Two large angular contact bearings carry a robot arm. Their preload depends on how far the rear inner ring is pushed forward when an end plate is screwed down. One ring behind that inner ring has to set this distance, since bearings and castings vary.

- The ring slides over a 175.025 mm seat.
- In front: the inner ring's back face, 177 to 187 mm diameter inside its chamfer.
- Behind: the plate's shoulder, 186 mm outside, with three puller notches down to 88 mm radius. The corner where it meets the seat keeps the small radius that the tool leaves.
- Nominal gap between them: 2 mm, to be matched in each reducer.
- It passes 10 kN of thrust, and a puller draws it off together with the bearing ring.
- It sits in grease and does not move.
- 2,000 reducers a year take one each.

Only the thickness matters here, and it must be matched to each reducer. The spacer is therefore a plain flat ring, ground on its faces to a set of grades around 2 mm. The fitter picks the one that gives the right preload.

A ring this wide and thin would waste most of a bar, so it is cut by laser from C45 sheet. The stress doesn't call for hardening: 10 kN over the 2,570 mm² that touch the bearing ring is 3.9 MPa.

The 175.5 mm bore slides over the seat with about 0.24 mm all round, since the spacer doesn't have to centre anything. The outside matches the plate's 186 mm shoulder, so the face is backed everywhere but at the notches, where 4.75 mm of it, outside the bore's chamfer, stands free for a puller to catch.

Both bore edges have a 0.5 mm chamfer, so that the ring lies flat on that shoulder whichever way round it goes in. With square edges, a 0.4 mm radius in the plate's corner would hold even a centred ring about 0.03 mm off, and the preload would change as the edge beds in. The chamfer clears a corner radius of up to 0.5 mm even where the bore touches the seat. It ends at 176.5 mm diameter, inside the bearing ring's 177 mm, so it takes nothing from the 2,570 mm². The chamfers are turned after the laser, deep enough that grinding leaves the full 0.5 mm.

The model, in OpenSCAD:

```openscad
// Preload spacer.

$fn = 360;

preload_spacer = [175.5, 186, 2];  // bore, outside, thickness; graded to preload the main bearings
bore_edge = 0.5;  // chamfer that clears the radius in the plate's corner

module flat_ring(bore, outside, thickness) {
    rotate_extrude()
        polygon([
            [bore / 2 + bore_edge, 0],
            [outside / 2, 0],
            [outside / 2, thickness],
            [bore / 2 + bore_edge, thickness],
            [bore / 2, thickness - bore_edge],
            [bore / 2, bore_edge]
        ]);
}

flat_ring(preload_spacer[0], preload_spacer[1], preload_spacer[2]);
```
